- Two threaded rods clamp a faucet to a washbasin's deck. Under the deck, this part centres each rod in its hole and passes the nut's force to the deck.
- Datum: the deck's underside, on the hole's axis.
- Hole: cast, 9.65 mm across at the underside, widening to 10 mm at the top, 10 mm up.
- Rod: 1/4 in, 6.35 mm across.
- Below comes a lock washer, 6.6 mm bore and 12.4 mm outside, then a nut.
- A 38 mm service hole, centred 50.8 mm from the rod, must stay uncovered.
- Force: about 1,000 N from the tightened nut.
- Damp; must not corrode or scratch the cast resin.
- 2,000 a year.

Centring and clamping can be one moulded part in PA6 with 30% glass: it does not rust, and it is softer on the resin than steel.

A nose 9.3 mm across and 4 mm high enters the hole. It has about 0.17 mm of room on each side at the underside, and tapers to 8.7 mm for an easy start. The bore runs from 6.7 to 7 mm, so the rod slides through and the core pin pulls out.

A flat 20 mm across bears on the deck. The nut's force goes straight up through a 14 mm hub. Under the lock washer that is 1,000 N on about 85 mm², or 12 MPa, low for this material. Round the hub is a hollow cone, 38 mm across at its rim, which leaves the service hole free. The hollow keeps the walls thin enough to mould without sinks. The mould parts at the rim.

CAD program (FreeCAD, mm):

```python
"""Centring washer. A hollow cone with a hub for the rod."""

import FreeCAD as App
import Part
from FreeCAD import Vector

ROD_HOLE = 10
CONE_R = 19
CONE_H = 12
NOSE_H = 4

nose = ROD_HOLE / 2 - 0.35

points = [
    Vector(3.5, 0, NOSE_H),
    Vector(nose - 0.3, 0, NOSE_H),
    Vector(nose, 0, 0),
    Vector(10, 0, 0),
    Vector(CONE_R, 0, 1.5 - CONE_H),
    Vector(CONE_R, 0, -CONE_H),
    Vector(CONE_R - 2, 0, -CONE_H),
    Vector(9, 0, -2.5),
    Vector(7.2, 0, -2.5),
    Vector(7, 0, -CONE_H),
    Vector(3.35, 0, -CONE_H),
]
profile = Part.Face(Part.makePolygon(points + [points[0]]))

result = profile.revolve(Vector(0, 0, 0), Vector(0, 0, 1), 360)
Part.show(result)
```
